At the bottom of a drone's spray tank is a neck 36 mm across and 11 mm long from its mouth to a flange; its M36 x 2 thread starts 1 mm from the mouth and ends 8 mm from it. It must be closed by a piece that connects the suction hose through a bought elbow with a 7 mm long G1/4 thread and a 16 mm hexagon, and that traps the 2.4 mm thick rubber rim of a strainer against the neck's mouth as the seal. Users unscrew it by hand to clean the strainer, pressure is only the liquid's own head of 0.03 bar, the hose tugs at the elbow, and farm chemicals wet everything; no mould of ours can form a full thread.

The strainer's rim does the sealing, so the cap only needs a flat floor and enough thread to squeeze it. Drawn home, the floor stands 2 mm from the neck's mouth, and the 2.4 mm rim is compressed by a sixth. The skirt is 9.5 mm deep. That puts 7.5 mm on the neck, more than three turns. The neck's thread ends 0.5 mm further on, and the flange is 3.5 mm away, so the cap can't bottom out before it seals.

It is moulded in polypropylene, for the chemicals, and both threads are cut afterwards. The elbow needs 7 mm of thread, but a floor that thick all over would sink. Only a boss 20 mm across is 7 mm deep; the rest of the floor is 3.6 mm.

The wall outside the large thread is about 2.5 mm. Twelve round ribs, 44 mm across, let wet fingers turn the cap.

The part in build123d (millimetres):

```python
"""Outlet cap. z = 0 is its floor, inside."""

import math
from build123d import *

DRAFT = 0.6
OUTLET_D = 36
OUTLET_PITCH = 2
CUT = Mode.SUBTRACT
UP = (Align.CENTER, Align.CENTER, Align.MIN)
X, Y, Z = Vector(1, 0, 0), Vector(0, 1, 0), Vector(0, 0, 1)


def widened(d, depth, draft=DRAFT):
    return d + 2 * depth * math.tan(math.radians(draft))


def outline(points, plane=Plane.XY, radius=0):
    clockwise = sum(a[0] * b[1] - a[1] * b[0] for a, b in zip(points, points[1:] + points[:1])) < 0
    with BuildSketch(plane) as flat:
        Polygon(*(points[::-1] if clockwise else points), align=None)
        if radius:
            fillet(flat.vertices(), radius)
    return flat.sketch


def rods(spots, along, length, d, d_end=None, mode=Mode.ADD):
    """Bosses, pins or holes: cylinders or cones that start at the spots."""
    with Locations(*[Plane(at, z_dir=along) for at in spots]):
        if d_end is None:
            Cylinder(d / 2, length, align=UP, mode=mode)
        else:
            Cone(d / 2, d_end / 2, length, align=UP, mode=mode)


def thread_bore(at, along, depth, d, core=None):
    """A thread with its relief, at the major diameter; or with core, as it is moulded for threading."""
    rods([at], along, depth, core or d, widened(core, -depth) if core else None, CUT)


def turned(profile, at=(0, 0, 0), mode=Mode.ADD):
    """Revolves (radius, z) about an upright axis."""
    revolve(outline(profile, Plane(at, x_dir=X, z_dir=-Y)), Axis(at, Z), mode=mode)


G14, G14_PITCH, G14_LENGTH = 13.16, 1.337, 7  # G1/4
OUTLET_CAP_FLOOR, OUTLET_CAP_H = G14_LENGTH, 9.5
moulded = False

with BuildPart() as cap:
    turned([(0, -OUTLET_CAP_FLOOR), (10, -OUTLET_CAP_FLOOR), (10.3, -3.6), (19.5, -3.6), (20.4, -2.6), (20.7, OUTLET_CAP_H), (0, OUTLET_CAP_H)])
    with PolarLocations(20.4, 12), Locations((0, 0, -2)):
        Cone(1.4, 1.8, OUTLET_CAP_H + 2, align=UP)
    thread_bore((0, 0, OUTLET_CAP_H), -Z, OUTLET_CAP_H, OUTLET_D, moulded and OUTLET_D - OUTLET_PITCH)
    thread_bore((0, 0, 0), -Z, OUTLET_CAP_FLOOR, G14, moulded and G14 - G14_PITCH)  # G1/4

result = cap.part
```
